A small load deck closes the top of a field vehicle's nose and carries 600 x 400 mm crates, 30 kg in all, lengthwise in front of the driver. Take the rear right fixing as datum. Fixings for M6 screws lie in two columns 267 mm apart, in rows at 0, 250 and 420 mm forward. The deck rests on two upright sheet edges, 10 mm outside the right column and 10 mm outside the left. The driver's knees begin about 230 mm behind the datum, and crates must not slide into them. A roof strut's lug, 44 x 6.35 mm at its foot, is welded on top at 33 mm left and 167 mm behind, turned 43 degrees with its left end forward; above the deck, the strut's own end reaches forward to about 120 mm behind the datum. Rain and soil must run off. The deck comes off for service. Twenty a year.

Crates bring 300 N. If all of it stands midway between the supporting edges, 287 mm apart, it bends the sheet with 21.5 N m, or 35 MPa over 400 mm of its length. So 3.04 mm S355 is ample for the crates, laser-cut, bent once and powder-coated. The strut's load is not in this sum. Its lug stands 167 mm behind the nearest fixings, so each 100 N by which wind lifts it bends the sheet there with 17 N m, or 54 MPa over 200 mm of width; at about 650 N the sheet yields. How hard a gale lifts the strut is still open. It must be worked out from the roof's area before the deck is made; if it is more than 430 N, which leaves a margin of 1.5, the sheet must be thicker.

The plate is 380 mm wide and 665 long, so a crate stands on it with 10 mm over each side. At the driver's end the sheet turns up into a lip about 30 mm high and 250 wide, which keeps crates from the knees. A crate in the middle meets the strut's end first, some 57 mm in front of the lip, and then stands about 5 mm over the front edge; the lip catches it if it turns or stands further left. The lip doesn't run the full width: at the right the sheet stays flat as a tongue for the strut's lug, and a short slit parts the two so that the bend doesn't tear. The slit is only 20 mm long: at 33 mm it would run 1.5 mm under the lug's foot and break its weld. That leaves 8 mm beside the lug for the weld, and the slit still reaches 7 mm past the bend.

Eight slots of 110 x 20 mm along both sides let water and soil out, and take a strap. Six 6.6 mm holes fit the fixings. The plate's outer corners are rounded, as people brush past. The lip's two upper corners are rounded to 10 mm, as they stand 28 mm in front of the driver's knees. The front edge has two shallow scallops.

The part in CadQuery (millimetres):

```python
"""Deck.

x points to the left, y to the rear, z up from the plate's underside; the rear right fixing lies at x 638, y -1630.
"""

import math
import cadquery as cq

T3 = 3.04
CLEAR = {3: 3.4, 4: 4.5, 6: 6.6, 8: 9, 10: 11, 12: 13.5}  # clearance holes
TAB = 20  # width of the tapped tabs under the deck, each with a fixing in its middle
WALL_X = 625
WALL_OUT = WALL_X + T3
NOSE_OUT = 915
NOSE_TABS = (-1630, -1880, -2050)
DECK_X, DECK_W, DECK_BACK, DECK_FRONT, DECK_LIP = 775, 380, -1450, -2105, 32
SCALLOP, SCALLOP_DEPTH = (28, 62, 112, 146), 28  # each of the front edge's two, from the deck's middle


def prism(workplane, corners, length):
    """A closed outline through corners (a, b), or (a, b, radius) where they are rounded, extruded by length."""
    body = workplane.polyline([c[:2] for c in corners]).close().extrude(length)
    for a, b, radius in (c for c in corners if len(c) > 2):
        middle = workplane.plane.toWorldCoords((a, b, length / 2)).toTuple()
        body = body.edges(cq.selectors.NearestToPointSelector(middle)).fillet(radius)
    return body


def deck_screws():
    return [(x, y) for x in (WALL_OUT + TAB / 2, NOSE_OUT - TAB / 2) for y in NOSE_TABS]


right, left = DECK_X - DECK_W / 2, DECK_X + DECK_W / 2
root, slit = DECK_BACK - 15, DECK_BACK - 10  # the slit ends past the bend, but clear of the strut lug's weld
scallop = list(zip(SCALLOP, (DECK_FRONT, DECK_FRONT + SCALLOP_DEPTH, DECK_FRONT + SCALLOP_DEPTH, DECK_FRONT)))
edge = [(DECK_X + s * x, y, 40) for s in (-1, 1) for x, y in scallop[::s]]
plate = (
    prism(
        cq.Workplane("XY"),
        [(right, DECK_FRONT, 25), *edge, (left, DECK_FRONT, 25), (left, root, 20), (690, root), (690, slit), (684, slit),
         (684, DECK_BACK + 10, 8), (right, DECK_BACK + 10, 20)],
        T3,
    )
    .pushPoints([(x, y) for x in (right + 22, left - 22) for y in (-1560, -1705, -1850, -1995)])
    .slot2D(110, 20, 90)
    .cutBlind(T3)
    .pushPoints(deck_screws())
    .circle(CLEAR[6] / 2)
    .cutBlind(T3)
)

# the lip that keeps crates from the driver
slope = math.atan2(DECK_LIP, 22)
lip = prism(
    cq.Workplane("YZ", origin=(690, 0, 0)),
    [(root, 0), (DECK_BACK, 0, 2 * T3), (DECK_BACK + 22, DECK_LIP),
     (DECK_BACK + 22 - T3 * math.sin(slope), DECK_LIP + T3 * math.cos(slope)),
     (DECK_BACK - T3 * math.tan(slope / 2), T3, T3), (root, T3)],
    left - 25 - 690,
)
lip = lip.faces(">Y").edges("not |X").fillet(10)  # the lip's upper corners, near the driver's knees

result = plate.union(lip)
```
